- Runway for a small side drawer in a 1:12 desk. Two per desk, 10,000 a year.
- Datum: the side panel's inner face (x = 0, measured into the case) and the running surface (z = 0).
- The side panel has a groove 1 deep and 1.7 high, its upper edge at z = 0.
- A partition 6 thick, from x = 14.5 to 20.5, has its lower edge at z = 0 and is glued to this piece.
- Front and back panels stand 38 apart and are glued to its ends.
- Leg tenons end at z = -2 below it.
- The drawer weighs a few grams; the room's humidity varies.

The load is next to nothing; what matters is that the piece stays flat and doesn't push the case apart in damp air. Thin plywood does both, where a solid board would swell against either the panels or the groove.

It is 1.5 thick, which slips into the 1.7 groove and clears the leg tenons by 0.5. The width is 18.5: 1 in the groove, 14.5 under the drawer and 3 under the partition. Those 3 mm over a length of 38 give 114 mm² of glue. The length fills the space between front and back.

With no notches or shaped edges, it is simply sawn to size, and either face can be the running surface.

The model, in FreeCAD:

```python
"""Side floor, centred in x and y, underside at z = 0. The brief's x = 0 is at x = -8.25 here, and its running surface at z = 1.5."""

import FreeCAD as App
import Part
from FreeCAD import Vector

CASE_W = 89
SIDE_T = 6
CASE_D = 44
PANEL_T, THIN = 3, 1.5  # front and back; floors and drawer boxes
HOUSING = 1
SPAN, INNER_L = CASE_W - 2 * SIDE_T, CASE_D - 2 * PANEL_T
WIDE_W = 36
PARTITION_X = (WIDE_W + SIDE_T) / 2
FLOOR_W = SPAN / 2 + HOUSING - PARTITION_X
width = FLOOR_W
length = INNER_L
height = THIN

result = Part.makeBox(width, length, height, Vector(-width / 2, -length / 2, 0))
Part.show(result)
```
